- Job: carries the wrist bearings and wrist servo of a prosthetic arm inside its forearm.
- Datum: wrist axis at the hand's rear face; y toward the elbow, z toward the palm side, x toward the thumb.
- Bearings: two, 12 × 21 × 5 mm, with flanges 23 × 1.1 mm; outer faces at y = 8 and 31.7.
- Coupler, screw heads and horn: 26 mm across, y = 34 to 46, turning.
- Servo: body x = −30 to 10, z = ±10, from y = 52; tabs' front face at y = 59.5; holes at x = −34.75 and 14.75, z = ±5. It goes in from the palm side.
- Shell: posts up to z = −15.8, M3 × 6 screws from below at (−28.5, 54), (9, 40), (−39.5, 90), (10, 82).
- Cover: posts down to z = 0, M3 × 6 screws from above at (−28.5, 38), (17.5, 38).
- Room: shell inside reaches z = −21 at y = 35 and −28 at y = 95. Five servo leads pass below and rise before y = 98.
- Load: 14.7 N, 64 mm ahead of the datum; 3 N m at stall.
- 20 a year, dry use.

The load puts 14.7 × 74 / 18.7 = 58 N on the rear bearing and 73 N on the front one, so alignment matters more than strength. Both bearings share one 21.5 mm long housing, reamed in a single pass to 20.92 mm for a press fit. Their flanges seat on its end faces.

Behind the housing the frame is a trough, open toward the palm side, so the servo drops in with its coupler already on. Posts 8 mm deep take the tab screws, and are trimmed 0.3 mm clear of the cover.

PETG printed on the underside lays the layers along the arm, so bending doesn't pull them apart. The rear floor is 5.4 mm thick. A window in it, 36 mm wide, lets the leads rise, and two slots take a cable tie that holds them. The M3 screws go into brass inserts, for which there are 4 mm holes.

The part in CadQuery (millimetres):

```python
"""Wrist frame. Carries the wrist's bearings and servo"""

import math
import cadquery as cq


def polar(radius, angle):
    return radius * math.cos(math.radians(angle)), radius * math.sin(math.radians(angle))


SIDE_PLAY, LEAD_IN = 0.3, 0.3
LARGE_PILOT = 2.5
INSERT_D = 4
INSERT_HOLE = 5
OVAL = 2.2  # fullness of the sections; 2 is an ellipse
FLANGE_D = 26
BEARING_D = 21
BEARINGS, BEARING_RIM, BEARING_SEAT, COUPLER_ROOM = (8, 31.7), (23, 1.1), BEARING_D - 0.08, FLANGE_D / 2 + 0.7  # y of their outer faces
HOUSING = (BEARINGS[0] + BEARING_RIM[1], BEARINGS[1] - BEARING_RIM[1])
DISC_AT = 43
DISC_T = 3
BIG_L = 40
BIG_W = 20
BIG_NOSE = 10
BIG_TOP = 52
BIG_TAB_Y = 59.5
BIG_HOLES = (49.5, 10)
BIG_MID = BIG_NOSE - BIG_L / 2
BIG_SCREWS = [(BIG_MID + a * BIG_HOLES[0] / 2, b * BIG_HOLES[1] / 2) for a in (-1, 1) for b in (-1, 1)]
FRAME_UNDER, FRAME_FLOOR, FRAME_FROM, FRAME_END, FRAME_SIDES, FRAME_WINDOW = -15.8, -10.4, 27, 96, (-44, 21.4), (-32, 4)
TAB_POST, TAB_POST_FROM = [(27.7, 0), (27.7, 6), (26.2, 8.3)], BIG_TOP - 0.5
FEET = [(-28.5, 54), (9, 40), (-39.5, 90), (10, 82)]
TIE_SLOTS, TIE_Y, TIE_W, TIE_T = (-15.4, -1.8), 49.2, 2.5, 1  # a cable tie holds the hand's leads to the frame
WALL = 2
SHELL_FRONT = 4.6
FOREARM = [  # y, little-finger side, thumb side, back, palm side
    (SHELL_FRONT, -27, 26, -20, 20),
    (35, -36, 24, -23, 21),
    (65, -44, 23, -27, 22),
    (95, -52, 21, -30, 23),
    (125, -59, 16, -31, 24),
    (155, -64, 10, -31, 25),
    (185, -68, 5, -30.5, 25),
    (215, -71, 0, -29.5, 25),
]
COVER_SCREWS = [(-28.5, 38), (17.5, 38), (-60, 168), (2, 168)]


def half_oval(x0, x1, high, y):
    """One half of an oval across the forearm at y, from (x1, 0) over z = high to (x0, 0)."""
    points = []
    for k in range(13):
        c, s = polar(1, 15 * k)
        reach = (abs(c) ** OVAL + abs(s) ** OVAL) ** (-1 / OVAL)
        points.append(cq.Vector((x0 + x1) / 2 + (x1 - x0) / 2 * c * reach, y, high * s * reach))
    tangents = [cq.Vector(0, 0, high * way * math.pi / 12) for way in (1, -1)]
    return cq.Edge.makeSpline(points, tangents=tangents, parameters=list(range(13)), scale=False)


def forearm_body(side, inset=0.0, past=0.0):
    """The back (side -1) or palm half (1) of the forearm, inset from its skin; past carries it beyond the seam and the front."""
    sections = []
    for y, x0, x1, back, front in FOREARM:
        x0, x1, high = x0 + inset, x1 - inset, (front if side > 0 else back) - side * inset
        at = y - (past if y == SHELL_FRONT else 0)
        rim = [(x0, 0), *[(x, -side * past) for x in (x0, x1) if past], (x1, 0)]
        rim = cq.Wire.makePolygon([cq.Vector(x, at, z) for x, z in rim])
        sections.append(cq.Wire.assembleEdges([half_oval(x0, x1, high, at), *rim.Edges()]))
    return cq.Workplane(obj=cq.Solid.makeLoft(sections))


def both_sides(points):
    """A half outline, and its mirror image across x = 0."""
    return [*points, *[(-x, y) for x, y in reversed(points)]]


def block(x, y, z):
    """A box between two values on each axis."""
    size = [abs(b - a) for a, b in (x, y, z)]
    return cq.Workplane("XY").box(*size, centered=False).translate((min(x), min(y), min(z)))


def eased_hole(diameter, depth, at, turn=0):
    """The cutter for a hole with a lead-in at its mouth, clear above it; turn tips it about x."""
    r = diameter / 2
    return (
        cq.Workplane("XZ")
        .polyline([(0, -depth), (r, -depth), (r, -LEAD_IN), (r + LEAD_IN, 0), (r + LEAD_IN, depth), (0, depth)])
        .close()
        .revolve(360, (0, 0, 0), (0, 1, 0))
        .rotate((0, 0, 0), (1, 0, 0), turn)
        .translate(at)
    )


def tab_posts():
    """Take the wrist servo's tab screws, and keep clear of the cover."""
    return (
        cq.Workplane("XZ", origin=(BIG_MID, TAB_POST_FROM, 0))
        .polyline(both_sides(TAB_POST))
        .close()
        .extrude(TAB_POST_FROM - BIG_TAB_Y)
        .intersect(forearm_body(1, WALL + SIDE_PLAY, 1))
    )


coupler_end = DISC_AT + DISC_T + 1
frame = (
    block(FRAME_SIDES, (FRAME_FROM, FRAME_END), (FRAME_UNDER, 0))
    .union(block((-17, 17), (FRAME_FROM - 4, FRAME_FROM), (FRAME_FLOOR, 0)))
    .intersect(forearm_body(-1, WALL + SIDE_PLAY, 1))
    .cut(block(FRAME_SIDES, (BIG_TAB_Y, FRAME_END), (FRAME_FLOOR, 0)))
    .union(tab_posts())
    .cut(block((BIG_NOSE - BIG_L - SIDE_PLAY, BIG_NOSE + SIDE_PLAY), (TAB_POST_FROM, BIG_TAB_Y), (FRAME_FLOOR, BIG_W)))
    .cut(block((-23, BIG_NOSE + SIDE_PLAY), (coupler_end, TAB_POST_FROM), (FRAME_FLOOR, 0)))
    .cut(block(FRAME_WINDOW, (BIG_TAB_Y + 6, FRAME_END), (FRAME_UNDER, 0)))  # the leads rise through here
)
tie_slots = (
    cq.Workplane("XY", origin=(0, 0, FRAME_FLOOR))
    .pushPoints([(x, TIE_Y) for x in TIE_SLOTS])
    .rect(TIE_T + 1, TIE_W + 0.7)
    .extrude(FRAME_UNDER - FRAME_FLOOR)
)
housing = cq.Workplane("XZ", origin=(0, HOUSING[0], 0)).circle(FLANGE_D / 2).extrude(HOUSING[0] - HOUSING[1])
coupler_room = cq.Workplane("XZ", origin=(0, HOUSING[1], 0)).circle(COUPLER_ROOM).extrude(HOUSING[1] - coupler_end)
frame = frame.cut(tie_slots).union(housing).cut(coupler_room)

for y, turn in ((HOUSING[0], 90), (HOUSING[1], -90)):
    frame = frame.cut(eased_hole(BEARING_SEAT, HOUSING[1] - HOUSING[0], (0, y, 0), turn))
for x, z in BIG_SCREWS:
    frame = frame.cut(eased_hole(LARGE_PILOT, BIG_TAB_Y - TAB_POST_FROM, (x, BIG_TAB_Y, z), -90))
for x, y in FEET:
    frame = frame.cut(eased_hole(INSERT_D, INSERT_HOLE + 1, (x, y, FRAME_UNDER), 180))
for x, y in COVER_SCREWS[:2]:
    frame = frame.cut(eased_hole(INSERT_D, INSERT_HOLE + 1, (x, y, 0)))

result = frame
```
